In a hollow robot wrist, this gear turns the bend housing about axis 5. Number needed: 300 a year.

- Datum: the point where axes 4 and 5 cross, z along axis 5. The pitch cones meet there, and the shaft angle between the gears is 135°.
- Mating gear: 32 teeth, module 3 at the heel, face 9 mm, stub teeth. The ratio must be 1:1.
- Torque: 43 N m rated, 100 N m peak, reversing.
- Bend housing, aluminium: its end face is at z = 27.2, with a 58 mm bore, six M4 threads and two 4 mm dowel holes on 69 mm. Screws can only be driven from the gear's toothed side.
- A crossed roller bearing's inner ring, bore 90 mm, ends at z = 27 and must be clamped against the housing.
- The gear also holds a 58 x 7 mm ball bearing from z = 16 to 23. A shaft smaller than 53 mm passes through.
- A second such bearing sits in the housing's 58 mm bore from z = 29 to 36. Its thrust is toward this gear, which must stop its outer ring.
- Room: 101 mm across.

A 1:1 ratio at 135° means 32 teeth on a pitch cone of 67.5°. The tips are 97.8 mm across, 1.6 mm clear all round.

At the teeth's mean radius of 43.8 mm, 100 N m is 2.3 kN, which bends a 9 mm tooth with roughly 215 MPa. That and the wear call for 16MnCr5: turned, teeth milled, then case-hardened, with the bearing's seat ground.

The back face lies at z = 27 and is 93 mm across, so it overlaps the 90 mm ring by 1.6 mm. The housing ends 0.2 mm further on, so the screws clamp the ring before metal meets metal.

A spigot 2 mm long centres the gear in the housing's 58 mm bore, and its end at z = 29 stops the second bearing's outer ring. Six M4 heads are sunk from the toothed side, and two dowels take the reversing torque. The ball bearing's seat is 0.015 mm tight, against a shoulder with a 53 mm bore.

CAD program (CadQuery, mm):

```python
"""Bend bevel."""

from math import acos, cos, degrees, pi, radians, sin, tan
import cadquery as cq

wrist_angle, wrist_step = 45, 52  # between axes 4 and 5 and between 5 and 6; between the two crossings
seat_grip = 0.015  # N7 or m5, where a bearing's ring sits in or on a gear


def polar(r, angle):
    return r * cos(radians(angle)), r * sin(radians(angle))


def circle_of(count, pcd, start=0):
    return [polar(pcd / 2, start + 360 * k / count) for k in range(count)]


bevel_backlash = 0.025
bevel_bearing = (45, 58, 7)
bend_bearing = (90, 106, 8)
bevel_module = 3
outer_bevel_teeth = 32
outer_bevel_face = 9
bevel_cone = 90 - wrist_angle / 2
seam = 35
bend_screws = circle_of(6, 69, 30)
bend_dowels = circle_of(2, 69, 120)
CLEAR = {3: 3.4, 4: 4.5, 5: 5.5, 6: 6.6, 8: 9, 10: 11, 12: 13.5, 20: 22}
SPOT = {3: 6.5, 4: 8, 5: 10, 6: 11, 8: 15, 10: 18, 12: 20}


def involute(a):
    return tan(a) - a


def half_tooth(m, teeth, r, play):
    """Half the angle that a 20 degree involute tooth fills at radius r."""
    pitch_r = m * teeth / 2
    base_r = pitch_r * cos(radians(20))
    return (pi * m / 2 - play) / (2 * pitch_r) + involute(radians(20)) - involute(acos(min(1, base_r / r)))


def bevel_point(teeth, back, height, across=0):
    """A point of a stub bevel tooth, its apex at the origin: 'back' from the heel toward the toe, 'height' over the pitch cone at the heel."""
    cone = bevel_module * teeth / 2 / sin(radians(bevel_cone))
    along, out = polar(1, bevel_cone)
    return cq.Vector(cone * out + height * along, across, cone * along - height * out) * (1 - back / cone)


def bevel_flank(teeth):
    """One side of a tooth gap at the heel, from the root up: (height, half width)."""
    virtual = teeth / cos(radians(bevel_cone))
    pitch_r, flank = bevel_module * virtual / 2, []
    for height in (-1.05, -0.8, -0.55, -0.3, 0, 0.3, 0.65, 1):
        r = pitch_r + height * bevel_module
        gap = pi / virtual - half_tooth(bevel_module, virtual, r, bevel_backlash)
        flank.append((r * cos(gap) - pitch_r, r * sin(gap)))
    return flank


def bevel_rim(teeth, face):
    """The toothed rim of a bevel blank as (radius, z), from the toe's foot over the tips to the heel's foot."""
    tip, foot = 0.8 * bevel_module, -1.25 * bevel_module
    return [(p.x, p.z) for p in (bevel_point(teeth, b, h) for b, h in ((face, foot), (face, tip), (0, tip), (0, foot)))]


def bevel_gaps(teeth, face):
    def gap_outline(back):
        left, right = ([bevel_point(teeth, back, h, way * w) for h, w in bevel_flank(teeth)] for way in (1, -1))
        return cq.Wire.assembleEdges([
            cq.Edge.makeSpline(left),
            cq.Edge.makeLine(left[-1], right[-1]),
            cq.Edge.makeSpline(right[::-1]),
            cq.Edge.makeLine(right[0], left[0]),
        ])
    gap = cq.Solid.makeLoft([gap_outline(-1), gap_outline(face + 0.5)], True)
    return cq.Compound.makeCompound(
        [gap.rotate(cq.Vector(0, 0, 0), cq.Vector(0, 0, 1), 360 * (k + 0.5) / teeth) for k in range(teeth)]
    )


bend_seat = seam - bend_bearing[2]
bevel_web = 16
bevel_boss_r = 32
bevel_seat = bevel_bearing[1] - seat_grip
outer_rim = bevel_rim(outer_bevel_teeth, outer_bevel_face)
outer_web = outer_rim[0][1]
idler_bearings_at = bevel_web, wrist_step - bevel_web - bevel_bearing[2]
spigot_r = bevel_bearing[1] / 2 - 0.02
bend_bevel_profile = [
    (bevel_seat / 2, bevel_web + 0.5),
    (bevel_seat / 2 + 0.5, bevel_web),
    (bevel_boss_r, bevel_web),
    (bevel_boss_r, outer_web),
    *outer_rim,
    (outer_rim[3][0], bend_seat),
    (spigot_r, bend_seat),
    (spigot_r, idler_bearings_at[1] - 0.3),
    (spigot_r - 0.3, idler_bearings_at[1]),
    (26.5, idler_bearings_at[1]),
    (26.5, bevel_web + bevel_bearing[2]),
    (bevel_seat / 2, bevel_web + bevel_bearing[2]),
]


def make_bend_bevel():
    """Under the bend housing."""
    top = cq.Workplane("XY", origin=(0, 0, bend_seat))
    screw_seat = cq.Workplane("XY", origin=(0, 0, outer_web + 4))
    return (
        cq.Workplane("XZ")
        .polyline(bend_bevel_profile)
        .close()
        .revolve(360, (0, 0), (0, 1))
        .cut(bevel_gaps(outer_bevel_teeth, outer_bevel_face))
        # clearance holes, counterbored from below, and reamed dowel holes
        .copyWorkplane(top)
        .pushPoints(bend_screws)
        .hole(CLEAR[4])
        .copyWorkplane(screw_seat)
        .pushPoints(bend_screws)
        .hole(SPOT[4])
        .copyWorkplane(top)
        .pushPoints(bend_dowels)
        .hole(4)
    )


result = make_bend_bevel()
```
